Each year 300 right thighs are needed for a walking robot, each holding the knee and hip pitch servos with their axes parallel and 65 mm apart. Both cases are 40 × 20 mm, with the axis 10 mm from one end, and their long ends lean 30° forward from the line between the axes; measured from the servos' middle plane, the floors lie 19.7 mm inward and the 12 mm collars reach 20.8 mm outward, and each floor has M2 screws 7 mm towards the near end and 27 mm towards the far end, 7 mm to each side, an M3 pivot screw on the axis and a lead 17 mm towards the far end. Yokes 20 mm wide turn at 24 mm outward and 22.9 mm inward, their webs 21 mm from the axes and cutting the corner to the outer arms at 45° from 16.4 mm outward; a bundle of leads runs up the inner side, and either servo can stall at 1.47 N m. With the leg raised level, a plate 22.5 mm from the hip axis swings to the front of the thigh; it extends 17 mm towards the knee before sloping away at 45°.

The two servos need common side plates and one stiff web between them, so the thigh is a single folding of 1.5 mm 5052-H32: two cheeks and a front web, open at the rear.

The web's outer face is 13 mm from the knee servo's centre line. It then bends by 60° to follow the hip servo as a 14.5 mm strip. It ends 1.2 mm short of the case, and its inner face lies only 0.3 mm forward of the case's front, with its outer face at 11.8 mm. At the knee's distance of 13 mm, the hip's sloping plate would strike it with the leg level; as drawn, about half a millimetre remains.

Forks in the outer cheek let the collars in. They open straight back, square to the line between the axes, so they hold both servos along the leg. Notches in the inner cheek let the leads follow.

At stall each case screw carries 1470 / (4 × 18.4) = 20 N. A 20 mm hole lightens the web. Eyelets in the strip and a 4 mm hole in the inner cheek take a tie for the leads.

The part in build123d (millimetres):

```python
"""Right thigh."""

import math
from functools import cache
from build123d import *

T = 1.5
BEND_R = T
M2_CLEAR = 2.2
M3_CLEAR = 3.4
SERVO_W = 20
SERVO_NEAR, SERVO_FAR = 10, 30
INNER = 19.7  # half of a bracket's inside width
OUTER = INNER + T
COLLAR_D = 12
CASE_SCREWS = [(x, y) for x in (7, -27) for y in (-7, 7)]
LEAD_X = -17  # where the lead leaves the case's bottom
WEB = SERVO_W / 2 + 2 * T
FORK_W, FORK_FLARE = COLLAR_D + 0.4, 3
THIGH_KINK = 60
THIGH_HEM, THIGH_STRIP = 1.5, 14.5
STRIP_FACE = SERVO_W / 2 + 0.3 + T  # the strip above the thigh's crease lies close, so that the leg can rise level
THIGH_HOLE, THIGH_HOLE_X = 20, -22.5
THIGH_EYELET, THIGH_EYELET_Z = 7, 12
THIGH = 65
MITRE = THIGH / 2 / math.cos(math.radians(THIGH_KINK / 2))  # from either axis of the thigh to its kink
HIP_SERVO = Pos(-MITRE, 0) * Rot(0, 0, 180 - THIGH_KINK) * Pos(MITRE, 0)  # in the knee servo's frame
KNEE_CREASE, HIP_CREASE = (MITRE + (other - own * math.cos(math.radians(THIGH_KINK))) / math.sin(math.radians(THIGH_KINK)) for own, other in ((WEB, STRIP_FACE), (STRIP_FACE, WEB)))
EYELET_X = THIGH_STRIP / 2 - HIP_CREASE


def level(z):
    return Plane.XY.offset(z)


def front(y):
    """The plane at y with x and z as its axes; it faces -y."""
    return Plane.XZ.offset(-y)


def folded(plane, *line, t=T):
    """The section of a folded sheet, from the corners of its middle line."""
    points = [Vector(*p) for p in line]
    ways = [(b - a).normalized() for a, b in zip(points, points[1:])]
    normals = [Vector(-w.Y, w.X) for w in ways]
    mitres = [normals[0], *[(a + b) / (1 + a.dot(b)) for a, b in zip(normals, normals[1:])], normals[-1]]
    sides = [[p + m * side * t / 2 for p, m in zip(points, mitres)] for side in (1, -1)]
    with BuildSketch(plane) as section:
        Polygon(*sides[1], *sides[0][::-1], align=None)
        for left, right, a, b in zip(sides[0][1:], sides[1][1:], ways, ways[1:]):
            inside, outside = (left, right) if a.cross(b).Z > 0 else (right, left)
            fillet(section.vertices().sort_by_distance(inside)[0], t)
            fillet(section.vertices().sort_by_distance(outside)[0], 2 * t)
    return section.sketch


def outline(plane, *corners):
    """A polygon; a third number rounds that corner."""
    with BuildSketch(plane) as shape:
        Polygon(*[c[:2] for c in corners], align=None)
        for x, y, radius in [c for c in corners if len(c) > 2]:
            fillet(shape.vertices().sort_by_distance((x, y, 0))[0], radius)
    return shape.sketch


def holes(plane, spots):
    """Circles, each as x, y, diameter."""
    with BuildSketch(plane) as shape:
        for x, y, d in spots:
            with Locations((x, y)):
                Circle(d / 2)
    return shape.sketch


def servo_holes(plane, pivot=True, plug=False):
    """Under a servo: its four case screws, the pivot screw, and a slot that passes its plug."""
    with BuildSketch(plane) as shape:
        with Locations(*CASE_SCREWS):
            Circle(M2_CLEAR / 2)
        if pivot:
            Circle(M3_CLEAR / 2)
        if plug:
            with Locations((LEAD_X, 0)):
                SlotOverall(10, 4, rotation=90)
    return shape.sketch


def fork(plane, angle=0):
    """The flared slot in which a servo's collar slides home; it opens at this angle to x."""
    seat, mouth = FORK_W / 2, FORK_W / 2 + INNER * math.tan(math.radians(FORK_FLARE))
    with BuildSketch(plane) as shape:
        Circle(seat)
        Polygon((0, -seat), (INNER, -mouth), (INNER, mouth), (0, seat), align=None, rotation=angle)
    return shape.sketch


def lead_notch(plane, angle):
    """Lets the lead under a servo follow, as its collar slides along a fork of this angle."""
    edge, floor = math.copysign(SERVO_W / 2 + 1, angle), -math.copysign(3.5, angle)
    far, near = LEAD_X - 2.5, LEAD_X + 2
    return outline(plane, (far, edge), (far, floor, 2), (near, floor, 2), (near + (edge - floor) / math.tan(math.radians(angle)), edge))


def channel(x, t=T):
    """The section of a servo bracket at x: the web lies at -y, and its bends clear the servo."""
    web, side = -SERVO_W / 2 - 1.5 * t, INNER + t / 2
    return folded(Plane.YZ.offset(x), (SERVO_W / 2, side), (web, side), (web, -side), (SERVO_W / 2, -side), t=t)


def other_hand(part):
    with BuildPart() as other:
        add(part)
        mirror(about=Plane.XZ, mode=Mode.REPLACE)
    return other.part


@cache
def make_left_thigh():
    web, half, lean = T / 2 - WEB, SERVO_W / 2, math.tan(math.radians(THIGH_KINK / 2))
    upper = lambda x, y, *r: (*tuple((HIP_SERVO * Pos(x, y)).position)[:2], *r)
    end = KNEE_CREASE - 4
    with BuildPart() as thigh:
        extrude(channel(-THIGH_HEM), THIGH_HEM - end)
        for z, nose, edge in ((-OUTER, 1, half), (INNER, 8, 7.5)):  # the outer cheek is rounded and notched for the yokes' slants
            cheek = [(SERVO_NEAR, half, nose), (half * lean - MITRE, half, 1), upper(SERVO_NEAR, -half, nose), upper(SERVO_NEAR, half, nose),
                     upper(-11, half), upper(-17, edge), upper(-20, edge), upper(-SERVO_FAR, half), (-MITRE - half * lean, -half), (SERVO_NEAR, -half, nose)]
            extrude(outline(level(z), *cheek), T)
        extrude(folded(Plane.XY, (-end, web), (-end - T, web)), INNER - BEND_R, both=True)
        extrude(folded(Plane.XY, (-end - T, web), (T / 2 * lean - KNEE_CREASE, web), upper(THIGH_STRIP - HIP_CREASE, STRIP_FACE - T / 2)), INNER - 0.3, both=True)
        face = [(THIGH_HOLE_X, 0, THIGH_HOLE), *[(-THIGH_HEM - 0.5, side * THIGH_EYELET_Z, THIGH_EYELET) for side in (1, -1)]]
        extrude(holes(front(-WEB), face), -T, mode=Mode.SUBTRACT)
        strip = Plane(HIP_SERVO * front(STRIP_FACE).location)
        extrude(holes(strip, [(EYELET_X, side * THIGH_EYELET_Z, THIGH_EYELET) for side in (1, -1)]), T, mode=Mode.SUBTRACT)
        for servo, rear in ((Location(), 90 - THIGH_KINK / 2), (HIP_SERVO, THIGH_KINK / 2 - 90)):  # the forks open straight back, and so hold the collars along the leg
            floor = Plane(servo * Pos(0, 0, -OUTER))
            extrude(fork(floor.offset(OUTER + INNER), rear), T, mode=Mode.SUBTRACT)
            extrude(servo_holes(floor) + lead_notch(floor, rear), T, mode=Mode.SUBTRACT)
        extrude(holes(Plane(HIP_SERVO * Pos(0, 0, -OUTER)), [(EYELET_X, 0, 4)]), T, mode=Mode.SUBTRACT)  # for the cable tie
    return thigh.part


@cache
def make_right_thigh():
    return other_hand(make_left_thigh())


result = make_right_thigh()
```
